- Job: press a wheel rim along its axle against a collar, with 27 kN, so that a scrubbing tyre cannot tilt it.
- Axle end: 28 mm in diameter, with three M6 threads on a 17 mm circle. It stops 0.5 mm short of the rim's face.
- Rim: 28 mm bore with a 0.5 mm chamfer, at the bottom of a recess 50 mm wide and 12.5 mm deep. A keyway 8 mm wide runs through the bore and reaches 17.3 mm from the axis.
- Nothing may stand out of the recess; the rack passes close by.
- Indoor use, with the washer open to the air.
- Needed: 1,600 a year.

The screws pull on a 17 mm circle while the rim pushes back outside its 28 mm bore, so the washer bends like a small plate. Half the force, 13.5 kN, acts over a mean lever of about 4.5 mm across a diameter: 60 N m. At 6 mm thick, with one screw hole in the section, about 25 mm of width is left. That gives 25 × 6² / 6 = 150 mm³ and 400 MPa, too much for plain mild steel, hence tempered 42CrMo4.

An outside of 34 mm gives a ring of contact from 29 to 33 mm: 195 mm², of which the keyway takes 16. The other 179 mm² bear 151 MPa. The countersunk heads lie flush and keep 1.3 mm of metal between them.

The washer is turned from bar and drilled in a jig. Zinc plating protects the exposed face.

The model, in CadQuery:

```python
"""End washer."""

import cadquery as cq

LEAD = 0.5  # lead-in chamfer of bores and shaft ends
WASHER_D, WASHER_T, WASHER_PCD = 34, 6, 17
CLEARANCE = {3: 3.4, 4: 4.8, 5: 5.5, 6: 6.6, 8: 9, 10: 11}
SUNK_HEAD = 2.24  # ISO 10642 head, in thread diameters

result = (
    cq.Workplane("XY")
    .circle(WASHER_D / 2)
    .extrude(WASHER_T)
    .edges("%CIRCLE")
    .chamfer(LEAD)
    .faces(">Z")
    .workplane(origin=(0, 0, WASHER_T))
    .polarArray(WASHER_PCD / 2, 60, 360, 3)
    .cskHole(CLEARANCE[6], SUNK_HEAD * 6, 90)
)
```
